Between a reducer and the robot forearm that it turns, this part carries 576 N m of peak torque and about 600 N m of bending. The datum is the reducer's output face: 150 mm across, with nine M8 threads on a 116 mm circle (three groups of three, 24° apart in a group, the groups centred 60°, 180° and 300° from the top), a 6 mm pin hole 44 mm below centre and an O-ring of 70 mm bore that keeps grease inside it. The fixed reducer case begins 8 mm behind that face. The forearm seats 19 mm ahead; its collar is 226 mm across, with a 150 mm socket, eight M8 clearance holes and a 6 mm pin hole on a 198 mm circle: the screws 30°, 70°, 110° and 150° from the top on either side, the pin at the bottom. A cable tube with a 42 mm pilot and four M4 screws on a 55 mm circle enters from the front. Old grease must leave at the rim, and a 4 mm gauge pin there sets the joint's zero against a like hole in the fixed housing, 45° anticlockwise from the top as seen from the forearm. Build 300 a year.

Everything here is round and concentric, so I turn it from 6061-T6 and then drill it. It travels with the forearm, and at about 2 kg it weighs roughly a third of the same part in steel.

A socket 3 mm deep centres it on the reducer, and a 5 mm high ring centres the forearm. The rim stays 5 mm clear of the fixed case. Nine M8 screws at 23 kN hold 9 × 23 × 0.15 × 58 = 1,800 N m by friction, three times the peak, so the pin only sets the angle. The forearm's M8 threads run through the full 22 mm of the rim, because aluminium threads need the length.

Grease collects in a shallow recess inside the O-ring. It enters a 6 mm hole and leaves by a radial drilling, which runs between the screw groups and is tapped M10 × 1 for a plug.

The model, in CadQuery:

```python
"""J4 output flange. Its axis is x, toward the forearm, and y points up; the reducer's output face, the datum, lies at x = 253."""

import math
import cadquery as cq

WIDE_PLAY = 0.14
LEAD = 1
DRILL_POINT, JIG_POINT = 140, 118

# reducer's output side
FACE = 253
OUTPUT_D = 150
BOLT_R, BOLT_CLEARANCE = 58, 9
DOWEL_R = 44

# flange
D = 226
BACK, FRONT = 250, 272
SPIGOT_D, SPIGOT_H = 150, 5
COLLAR_CIRCLE, COLLAR_SCREW = 198, 8
TUBE_PILOT, TUBE_CIRCLE = 42, 55

# grease outlet
OUTLET_AT, OUTLET_RADIUS, OUTLET_D = 262, 29, 6
RECESS_R, RECESS = 33, FACE + 2
PLUG_D, PLUG_PITCH, PLUG_LENGTH = 10, 1, 8  # DIN 906


def polar(radius, angle):
    return radius * math.cos(math.radians(angle)), radius * math.sin(math.radians(angle))


def circle_of(count, diameter, first=0):
    return [polar(diameter / 2, first + 360 * k / count) for k in range(count)]


def blind_holes(face, spots, d, depth, drill_d, drill_depth, point=DRILL_POINT):
    """Cutters for like holes. face: where they start, z out of the metal; point: the drill's angle."""
    profile = [(0, 0), (d / 2, 0), (d / 2, -depth)]
    if drill_depth > depth:
        profile += [(drill_d / 2, -depth), (drill_d / 2, -drill_depth)]
    profile.append((0, -drill_depth - drill_d / 2 / math.tan(math.radians(point / 2))))
    cutter = cq.Workplane("XZ").polyline(profile).close().revolve(360, (0, 0, 0), (0, 1, 0)).val()
    return cq.Workplane(face).pushPoints(spots).eachpoint(lambda place: cutter.moved(place), True)


def facing_back(x):
    return cq.Plane((x, 0, 0), (0, 1, 0), (-1, 0, 0))


def outward(angle):
    """A face on the rim that looks away from the axis."""
    return cq.Plane((OUTLET_AT, *polar(D / 2, angle)), (1, 0, 0), (0, *polar(1, angle)))


front_face = cq.Plane((FRONT, 0, 0), (0, 1, 0), (1, 0, 0))
bore, recess = TUBE_PILOT / 2, OUTPUT_D / 2
spigot, top = (SPIGOT_D - WIDE_PLAY) / 2, FRONT + SPIGOT_H

# half section of (x, radius)
profile = [
    (RECESS, bore), (RECESS, RECESS_R), (FACE, RECESS_R), (FACE, recess),
    (BACK + LEAD, recess), (BACK, recess + LEAD),
    (BACK, D / 2 - 2), (BACK + 2, D / 2), (FRONT, D / 2), (FRONT, spigot),
    (top - LEAD, spigot), (top, spigot - LEAD), (top, spigot - 5), (FRONT, spigot - 5),
    (FRONT, bore + LEAD), (FRONT - LEAD, bore),
]
flange = cq.Workplane("XY").polyline(profile).close().revolve(360, (0, 0, 0), (1, 0, 0))

# output bolts and collar screws
output_spots = [polar(BOLT_R, 60 + 120 * sector + 24 * (k - 1)) for sector in range(3) for k in range(3)]
collar_spots = [polar(COLLAR_CIRCLE / 2, side + 40 * k) for side in (30, 210) for k in range(4)]
flange = (
    flange.copyWorkplane(cq.Workplane(front_face))
    .pushPoints(output_spots).circle(BOLT_CLEARANCE / 2).cutBlind(FACE - FRONT)
    .copyWorkplane(cq.Workplane(front_face))
    .pushPoints(collar_spots).circle(COLLAR_SCREW / 2).cutBlind(BACK - FRONT)
)

# output dowel
flange = flange.cut(blind_holes(facing_back(FACE), [(-DOWEL_R, 0)], 6, 8.1, 6, 8.1))

# tube screws, M4
flange = flange.cut(blind_holes(front_face, circle_of(4, TUBE_CIRCLE, 45), 4, 9, 3.3, 10.4))

# collar dowel
flange = flange.cut(blind_holes(front_face, [(-COLLAR_CIRCLE / 2, 0)], 6, 8.6, 6, 8.6))

# grease way, and the long outlet tapped at its mouth
way = OUTLET_AT - RECESS
flange = flange.cut(blind_holes(facing_back(RECESS), [(OUTLET_RADIUS, 0)], OUTLET_D, way, OUTLET_D, way))
run = D / 2 - OUTLET_RADIUS + OUTLET_D / 2
flange = flange.cut(
    blind_holes(outward(0), [(0, 0)], PLUG_D, PLUG_LENGTH + 4, PLUG_D - PLUG_PITCH, run, JIG_POINT)
)

# zero pin
flange = flange.cut(blind_holes(outward(45), [(0, 0)], 4, 10.6, 4, 10.6, JIG_POINT))

result = flange
```
